- Backbone of a robot's gripper for 18 bottles; 1,000 a year.
- Datum: the centre of the top face, y along the row.
- Above: a 15 mm adapter disc, 200 mm across. Four M12 screws at (±40, ±69.3) go up through it into the robot and must be tightened from below. Two 10 mm dowels at (0, ±80) locate it.
- Below: nine stations, 176 mm apart, each with two gripper heads at x = ±68. Each head stands on a 35 x 70 mm foot with two M6, 56 mm apart along y.
- Between the heads: an air rail 44 mm wide on four M6.
- On top: a small valve on two M4 near one end, and a hose clip on one M6 at (-25, -140).
- Load: about 6 kg a station with full bottles, up to 3 g in a stop.
- The robot can carry 235 kg in all.
- Damp hall; closed ends wanted.

The head feet reach 85.5 mm to each side. A 200 x 80 mm tube with 12 mm outer corners is flat out to 88 mm, so both rows screw straight on to its underside without cross arms. At 1,494 mm it ends 8 mm beyond the outermost feet.

Strength hardly matters. Each half bends with about 140 N m at rest and 430 N m at 3 g, which is under 10 MPa. The threads set the 6 mm wall: it gives M6 six full turns, so 41 M6 screws need no nuts inside the tube.

The four M12 press on the inside of the top wall. Their heads and the key pass through 19 mm holes in the bottom wall.

Aluminium would save some 24 kg, but the beam weighs 37 kg and the robot has capacity to spare. Stock S235 tube is cheaper and holds its threads better.

The tube is sawn, drilled and tapped in a jig. The dowel holes are reamed together with the adapter's. Welded caps close the ends.

The model, in build123d:

```python
"""Beam."""

import math
from typing import NamedTuple
from build123d import *

class Facing(NamedTuple):
    """The way that a face looks. Places on it are (x, y), (y, z) or (x, z); its level is the third coordinate."""
    plane: Plane
    out: int
    sense: int = 1

    @property
    def normal(self):
        return self.plane.z_dir * self.sense * self.out

    def point(self, level, at=(0, 0)):
        return self.plane.from_local_coords((*at, self.sense * level))

    def seat(self, level, at=(0, 0), x_dir=None):
        return Location(Plane(self.point(level, at), x_dir or self.plane.x_dir, self.normal))

    def sketch(self, level):
        return self.plane.offset(self.sense * level)


TOP, BOTTOM = Facing(Plane.XY, 1), Facing(Plane.XY, -1)


class Holes(NamedTuple):
    """Like holes in one face. kind: through, blind, tap, tap through, ream or ream through. lead: metal above the level."""
    face: Facing
    level: float
    at: list
    d: float
    depth: float
    kind: str = "through"
    lead: float = 0


class Clip(NamedTuple):
    """A P-clip round a bundle of diameter d: the place of its screw, and the way from the bundle to the screw."""
    d: float
    face: Facing
    level: float
    at: tuple
    way: tuple


def polar(radius, angle, centre=(0, 0)):
    return centre[0] + radius * math.cos(math.radians(angle)), centre[1] + radius * math.sin(math.radians(angle))


def circle(pcd, count, start=0, centre=(0, 0)):
    return [polar(pcd / 2, start + 360 * k / count, centre) for k in range(count)]


def clip_hole(clip, depth=12, kind="tap"):
    return Holes(clip.face, clip.level, [clip.at], 6, depth, kind)


DRILL_POINT = 118
G_HALF, G_QUARTER, G_EIGHTH = 20.955, 13.157, 9.728  # ISO 228 pipe threads
PITCH = {3: 0.5, 4: 0.7, 5: 0.8, 6: 1, 8: 1.25, 10: 1.5, 12: 1.75, 16: 2, 20: 2.5, 24: 3, 27: 2, 48: 2, G_HALF: 1.814, G_QUARTER: 1.337, G_EIGHTH: 0.907}
CLEAR = {3: 3.4, 4: 4.5, 5: 5.5, 6: 6.6, 8: 9, 10: 11, 12: 13.5, 16: 17.5, 20: 22, 24: 25}
SMALL = 12
TOOL_RING = circle(160, 12)
ADAPTER_SCREWS = [TOOL_RING[k] for k in (2, 4, 8, 10)]  # a key reaches these between the manifold and the middle station
ADAPTER_DOWELS = TOOL_RING[3::6]  # locate the beam, and are reamed through both pieces at once
BEAM, BEAM_WALL = (200, 1494, 80), 6
HEAD_PITCH, HEAD_COUNT, ROW_X = 176, 9, 68
STATIONS = [HEAD_PITCH * (k - (HEAD_COUNT - 1) / 2) for k in range(HEAD_COUNT)]
HEADS = [(side * ROW_X, y) for y in STATIONS for side in (-1, 1)]
CARRIER_SCREW_Y = 28
CARRIER_SCREWS = [(x, y + side * CARRIER_SCREW_Y) for x, y in HEADS for side in (-1, 1)]
MANIFOLD_SCREWS = [(side * 15, y) for side, y in ((1, -616), (-1, -264), (1, 264), (-1, 616))]
VALVE_AT = (62, -660)
VALVE_SCREWS = [(VALVE_AT[0] + side * 11, VALVE_AT[1] + side * 16) for side in (-1, 1)]
BEAM_CLIP = Clip(SMALL, TOP, 0, (-25, -140), (0.7, 0.7, 0))
BEAM_HOLES = [Holes(TOP, 0, ADAPTER_SCREWS, CLEAR[12], BEAM_WALL), Holes(BOTTOM, -BEAM[2], ADAPTER_SCREWS, 19, BEAM_WALL),
              Holes(TOP, 0, VALVE_SCREWS, 4, BEAM_WALL, "tap through"), Holes(BOTTOM, -BEAM[2], CARRIER_SCREWS + MANIFOLD_SCREWS, 6, BEAM_WALL, "tap through"),
              Holes(TOP, 0, ADAPTER_DOWELS, 10, BEAM_WALL, "ream through"), clip_hole(BEAM_CLIP, BEAM_WALL, "tap through")]


def seats(face, level, places):
    return [face.seat(level, at) for at in places]


def tap_drill(d):
    return round(round((d - PITCH[d]) / 0.05) * 0.05, 2)


def cut_holes(patterns):
    """Drills, reams and taps the piece that is being built."""
    cutters = []
    for holes in patterns:
        points = [(0, holes.lead), (holes.d / 2, holes.lead), (holes.d / 2, -holes.depth)]
        if holes.kind == "tap":
            points += [(tap_drill(holes.d) / 2, -holes.depth - run_out) for run_out in (0, 2 * PITCH[holes.d])]
        pointed = holes.kind in ("ream", "blind")
        if pointed:
            points[-1] = (holes.d / 2, -holes.depth - 1)
        point = points[-1][0] / math.tan(math.radians(DRILL_POINT / 2)) if pointed else 0
        cutter = spun([*points, (0, points[-1][1] - point)])
        cutters += [place * cutter for place in seats(holes.face, holes.level, holes.at)]
    if cutters:
        add(cutters, mode=Mode.SUBTRACT)


def spun(profile, blend=0):
    """A body of revolution about z from (radius, z) points; blend rounds the corners between its two end faces."""
    with BuildPart() as body:
        with BuildSketch(Plane.XZ) as half:
            with BuildLine():
                Polyline(*profile, close=True)
            make_face()
            if blend:
                ends = (profile[0][1], profile[-1][1])
                fillet([v for v in half.vertices() if v.X > 1 and min(abs(v.Y - z) for z in ends) > 0.1], blend)
        revolve(axis=Axis.Z)
    return body.part


def hollow_section(wide, high, wall):
    with BuildSketch() as section:
        RectangleRounded(wide, high, 2 * wall)
        RectangleRounded(wide - 2 * wall, high - 2 * wall, wall, mode=Mode.SUBTRACT)
    return section.sketch


width, length, height = BEAM
with BuildPart() as beam:
    with BuildSketch(Plane.XZ), Locations((0, -height / 2)):
        add(hollow_section(width, height, BEAM_WALL))
    extrude(amount=length / 2, both=True)
    cut_holes(BEAM_HOLES)

result = beam.part
```
